Right leg link of a hip exoskeleton: from a hinge beside the hip to a pin in front of the thigh, 5,000 a year.

Origin: hinge centre; x outward, y forward, z up. The hinge pin points forward, 40 degrees up. The lower pin, parallel to x, is centred at (−115.5, 97.5, −203.3). The thigh, 150 mm thick, has its axis 90 mm behind that pin and leans 7.5 degrees, knee forward.

Steel lugs are bonded in, gap 0.15. Their collars and tangs are superellipses in section, exponent 2.6.
- Upper: collar 27 (along the pin) × 8.6, 7 mm from the hinge, square to the pin, forward and down. Tang 22.7 × 4.3, 25 long, a left-hand helix of lead 325 about an axis through (1, 0, −16.5) along (8, 20, 5), in axes along the pin, up the lever, outward.
- Lower: collar 21 (along x) × 10, 9 mm above the pin along the thigh; tang 16.7 × 5.7, 12 long.

Peak load is 65 N fore and aft at the lower pin, about 16 N m at the hinge. Light, smooth, weatherproof.

The link must curve round the thigh and turn its flat side from facing outward to facing forward. A bent tube can't do both and still fit two different collars. I investment cast it hollow in A356, round a ceramic core, and age it to T6.

The section is a rounded flat, 27 × 8.6 at the top and 21 × 10 at the foot, flush with the collars. Walls are 2 mm at the sockets, which fits the tangs with their glue gap, and 1.6 between. If all 16 N m bent the upper end across its thin way, the stress would be 16,000 × 4.3 / 780 = 88 N/mm², about half the alloy's yield.

The upper socket follows the tang's helix, so the lug is turned in like a screw although the strut is already curving there.

So long a core would sag if held only at its ends. Two 4 mm side prints carry it through the front wall; their holes are plugged and welded before heat treatment, and paint covers them.

The model, in build123d:

```python
"""Strut right. The origin is the hinge centre, but the axes are turned from the brief's: z runs along its (0.65, 0.6, 0.5), and x is square to z and to the line from the hinge to the lower pin.
STRUT_ROWS keep the brief's directions, with the hinge centre at (209, 23.8, 261.7)."""

import math
from functools import cache
from build123d import *

FACE_X, HIP_Z = 202.5, 290  # outer face of the hip drive, hip axis
LEAN = 40  # the lever, from the hip axis down to the hinge, leans forward by this
HINGE_R, HINGE_Z = 37, 6.5  # strut hinge from the hip axis, and from the hip drive's outer face
CUFF_AT, CUFF_TILT = (93.5, 31, 54.5), 7.5
PIVOT_Y, PIVOT_Z = 90, -8  # thigh plate pin in the cuff
FULL, LINK_WALL, SOCKET_WALL = 2.6, 1.6, 2
FOOT_TANG = 12
SHOULDER = 5.6
COLLAR = 1.4
FOOT_DROP = 9
STRUT_ROWS = [(201.5, 42, 238, 31, 27, 8.6), (183.5, 63, 214, 42, 27, 9), (157, 85, 187, 42, 26.5, 9.5), (131.5, 100, 160, 46, 26, 10), (112.5, 111.5, 132, 53, 23, 10), (101.5, 117, 105, 70, 21, 10)]
STRUT_TOP, STRUT_FOOT = (27, 8.6), (21, 10)
TANG_AT, TANG_WAY, TANG_LEAD, TANG_TURN = (1, 0, -16.5), (8, 20, 5), 325, 28  # the strut's upper socket is a steep helix, and its tang turns as it goes in
STRUT_PULL = (0.65, 0.6, 0.5)
CORE_PRINTS = (22, 44)
PRINT_D = 4


def sin(degrees):
    return math.sin(math.radians(degrees))


def cos(degrees):
    return math.cos(math.radians(degrees))


def tan(degrees):
    return math.tan(math.radians(degrees))


def spot(place, x=0, y=0, z=0):
    return (place * Pos(x, y, z)).position


HIP = Plane((FACE_X, 0, HIP_Z), (0, cos(LEAN), sin(LEAN)), (1, 0, 0)).location
HINGE = HIP * Pos(0, -HINGE_R, HINGE_Z)
CUFF = Pos(CUFF_AT) * Rot(CUFF_TILT, 0, 0)
PIVOT = CUFF * Pos(0, PIVOT_Y, PIVOT_Z)
STRUT = Plane(HINGE.position, (PIVOT.position - HINGE.position).cross(Vector(STRUT_PULL)), STRUT_PULL).location


def peg(at, way, d, length, draft=0):
    plane = Plane(at, z_dir=way)
    return Solid.make_cone(d / 2, d / 2 - length * tan(draft), length, plane) if draft else Solid.make_cylinder(d / 2, length, plane)


def mirrored(shape):
    with BuildPart() as twin:
        add(shape.mirror(Plane.YZ))
    return twin.part


def stations(rows, count, first, last, straight, frame):
    """Sections at even steps along rows, in frame: (plane, width, thickness). The end sections face first and last; straight lists the end spans that don't bend."""
    steps = [math.dist(a[:3], b[:3]) for a, b in zip(rows, rows[1:])]
    rates = [[(v - u) / h for u, v in zip(a, b)] for a, b, h in zip(rows, rows[1:], steps)]
    slopes = [rates[0], *([(p * k + q * h) / (h + k) for p, q in zip(a, b)] for a, b, h, k in zip(rates, rates[1:], steps, steps[1:])), rates[-1]]
    slopes[-2] = rates[-1]
    if 0 in straight:
        slopes[1] = rates[0]
    else:
        slopes[0] = [(2 * p - q) if i < 3 else p for i, (p, q) in enumerate(zip(rates[0], slopes[1]))]
    out, total = [], sum(steps)
    for i in range(count):
        s, k = i * total / (count - 1), 0
        run = s
        while k < len(steps) - 1 and s > steps[k]:
            s, k = s - steps[k], k + 1
        t, h, span = s / steps[k], steps[k], list(zip(rows[k], rows[k + 1], slopes[k], slopes[k + 1]))
        row = [(1 + 2 * t) * (1 - t) ** 2 * a + t * (1 - t) ** 2 * h * p + t * t * (3 - 2 * t) * b + t * t * (t - 1) * h * q for a, b, p, q in span]
        way = Vector(*[6 * t * (1 - t) * (b - a) / h + (1 - t) * (1 - 3 * t) * p + t * (3 * t - 2) * q for a, b, p, q in span[:3]]).normalized()
        for square, slope, reach in ((first, slopes[0], run - steps[0] * (0 in straight)), (last, slopes[-1], total - run - steps[-1])):
            fade = min(max(1 - reach / 45, 0), 1)
            way += (square - Vector(*slope[:3]).normalized()) * fade * fade * (3 - 2 * fade)
        across = Vector(cos(row[3]), sin(row[3]), 0).cross(way)
        out.append((Plane(frame.inverse() * Plane(row[:3], across, way).location), row[4], row[5]))
    return out


def on_section(station, turn, inset):
    plane, width, thick = station
    c, s = math.cos(turn), math.sin(turn)
    full = (abs(c) ** FULL + abs(s) ** FULL) ** (1 / FULL)
    return plane.origin + plane.x_dir * ((width / 2 - inset) * c / full) + plane.y_dir * ((thick / 2 - inset) * s / full)


def flank(station, start, end, inset):
    sweep = (end - start) % math.tau
    return Edge.make_spline([on_section(station, start + sweep * k / 14, inset) for k in range(15)], parameters=list(range(15)))


def rod(sections, inset, seam=0.9):
    """The solid body through sections, inset under the skin."""
    return Solid.make_loft([Wire([flank(s, seam, seam + math.pi, inset), flank(s, seam + math.pi, seam, inset)]) for s in sections])


def way_of(place, x, y, z):
    return spot(place, x, y, z) - place.position


@cache
def strut_sections():
    rows = [(*spot(HINGE, 0, -SHOULDER - COLLAR), 0, *STRUT_TOP), *STRUT_ROWS, (*spot(PIVOT, 0, 0, FOOT_DROP + FOOT_TANG), 90, *STRUT_FOOT), (*spot(PIVOT, 0, 0, FOOT_DROP), 90, *STRUT_FOOT)]
    return stations(rows, 66, way_of(HINGE, 0, -1, 0), way_of(PIVOT, 0, 0, -1), (-1,), STRUT)


@cache
def tang_sections():
    """The strut's upper socket, in the hinge's frame."""
    axis, first = Axis(TANG_AT, TANG_WAY), Plane(HINGE.inverse() * STRUT * strut_sections()[0][0].location)
    turns = [TANG_TURN * k / 7 for k in range(8)]
    places = [Pos(axis.position - axis.direction * TANG_LEAD * turn / 360) * Location((0, 0, 0), axis.direction, turn) * Pos(-axis.position) for turn in turns]
    return [(Plane(place * first.location), *STRUT_TOP) for place in places]


def link_core(sections, head, tail):
    """The hollow of a link: its sockets are head and tail sections deep, and the wall between them is thinner."""
    gain = lambda k: 2 * (SOCKET_WALL - LINK_WALL) * min(max(min(k - head, len(sections) - 1 - tail - k) / 4, 0), 1)
    return rod([(plane, width + gain(k), thick + gain(k)) for k, (plane, width, thick) in enumerate(sections)], SOCKET_WALL)


def strut_core():
    socket = [(Plane(STRUT.inverse() * HINGE * plane.location), *size) for plane, *size in tang_sections()]
    return link_core(socket + strut_sections()[len(socket) :], len(socket) - 1, 3)


def print_seats():
    """Where the side prints of the strut's core pass its wall; z is outward."""
    return [Plane(on_section(section, math.pi / 2, 0), section[0].x_dir, section[0].y_dir) for k in CORE_PRINTS for section in [strut_sections()[k]]]


def print_holes():
    return [peg(seat.offset(0.2).origin, -seat.z_dir, PRINT_D, 2 * LINK_WALL) for seat in print_seats()]


hand = 1
sections = strut_sections()
hollows = [strut_core(), *print_holes()]
hand = hand

with BuildPart() as link:
    add(rod(sections, 0))
    for hollow in hollows:
        add(hollow, mode=Mode.SUBTRACT)

result = link.part if hand > 0 else mirrored(link.part)
```
